Design the foot that runs back along a channel wall from an upright frame and keeps it from tipping forward. Distances are from its front end, which butts against the rear of a 45 mm square slotted beam. The beam's slot is 10.2 mm wide with 4.5 mm lips, and an 8 mm hole through the beam lets a key reach it. Beam and foot rest on the same flat wall. A 45 degree brace of the same profile lands on top, its centre line at 265 mm, with an M8 plate screw in the outer side at 240 mm. Two wall clamps, 60 mm wide, are centred at 33 and 505 mm, each with two M8 screws 20 mm apart. One foot also carries a panel on M8 screws at 325 and 445 mm. The worst tipping moment is about 90 N m. It gets splashed. Ten a year.

Plate, clamps and panel take M8 screws in a row along one side, which is what a slotted profile offers for free. I take the 45 mm section in 6063-T6, so the foot also sits level with the beam on the wall. At 90 N m and a section modulus of about 6,300 mm³ it sees 14 MPa.

The rear clamp ends at 535 mm, so I saw the foot at 540.

For the front joint I use the profile's core. It is 8.5 mm across, which is the tapping size for M10, so the end only needs a thread, 25 mm deep. A button-head bolt sits in the beam's slot and is tightened through the key hole. That is the one machined feature. The foot is anodised against splashes.

The model, in FreeCAD:

```python
"""Foot."""

import FreeCAD as App
import Part
from FreeCAD import Vector

PROFILE, SLOT, LIP, CORE = 45, 10.2, 4.5, 8.5
HALF = PROFILE / 2
FOOT_L = 540
UP = Vector(0, 0, 1)


def rounded(length, width, radius, x=0, y=0):
    """A bar of the foot's length, centred on x, y, with rounded long edges."""
    bar = Part.makeBox(length, width, FOOT_L, Vector(x - length / 2, y - width / 2, 0))
    return bar.makeFillet(radius, [e for e in bar.Edges if e.Length > PROFILE])


half_slot = [(SLOT / 2, HALF + 1), (SLOT / 2, HALF - LIP), (10, HALF - LIP), (10, 11.7), (5.8, 7.5)]
corners = [Vector(x, y, 0) for x, y in half_slot + [(-x, y) for x, y in half_slot[::-1]]]
slot = Part.Face(Part.makePolygon(corners + corners[:1])).extrude(UP * FOOT_L)
void = rounded(8.6, 8.6, 1.5, 16.2, 16.2)

cuts = [Part.makeCylinder(CORE / 2, FOOT_L), Part.makeCylinder(10 / 2, 25)]
for angle in (0, 90, 180, 270):
    cuts += [shape.rotated(Vector(0, 0, 0), UP, angle) for shape in (slot, void)]

result = rounded(PROFILE, PROFILE, 3).cut(cuts)
Part.show(result)
```
